A printed plastic block, 26 mm high, slides 50 mm up and down a ground steel rod of 4 mm in an outdoor percussion robot, and needs a bearing pressed into its 6 mm seat from above. Two such bearings, twenty a year, stand 40.5 mm apart and keep the block from turning with its lead screw, whose 0.36 N m puts about 9 N sideways on each. At the top of the travel a metal stop, a sleeve 10 mm across on the same rod, meets the bearing with up to 250 N, which the plastic underneath must survive.

The stop decides the flange. At 12 mm across and 1.5 mm thick it takes the whole sleeve end and spreads 250 N over about 77 mm² of plastic, or 3.3 MPa.

Brass runs well on ground steel at such light loads, does not rust and turns freely. The bore is 4.1 mm, and at 16 mm the bush is four rod diameters long, which limits how far the block can tip on the rod. The side load of 9 N gives 9 / (16 × 4), about 0.14 MPa.

The wall is only 1 mm, so the shank is knurled while still solid and then bored in the same chucking, which keeps bore and shank in line. Its 6.04 mm diameter presses into the 6 mm seat, helped by a 0.3 mm lead-in.

The part in CadQuery (millimetres):

```python
"""Guide bush."""

import cadquery as cq

SMALL_LEAD_IN = 0.3
GUIDE_BUSH_D = 6.04
GUIDE_BUSH_BORE = 4.1
GUIDE_BUSH_L = 16
GUIDE_FLANGE_D, GUIDE_FLANGE = 12, 1.5

bore = GUIDE_BUSH_BORE
d = GUIDE_BUSH_D
length = GUIDE_BUSH_L
flange_d = GUIDE_FLANGE_D
flange = GUIDE_FLANGE
edge = SMALL_LEAD_IN

result = (
    cq.Workplane("XY")
    .circle(flange_d / 2)
    .extrude(flange)
    .union(cq.Workplane("XY").circle(d / 2).extrude(-length).faces("<Z").chamfer(edge))
    .faces(">Z")
    .workplane(origin=(0, 0, flange))
    .cskHole(bore, bore + 2 * edge, 90)
)
```
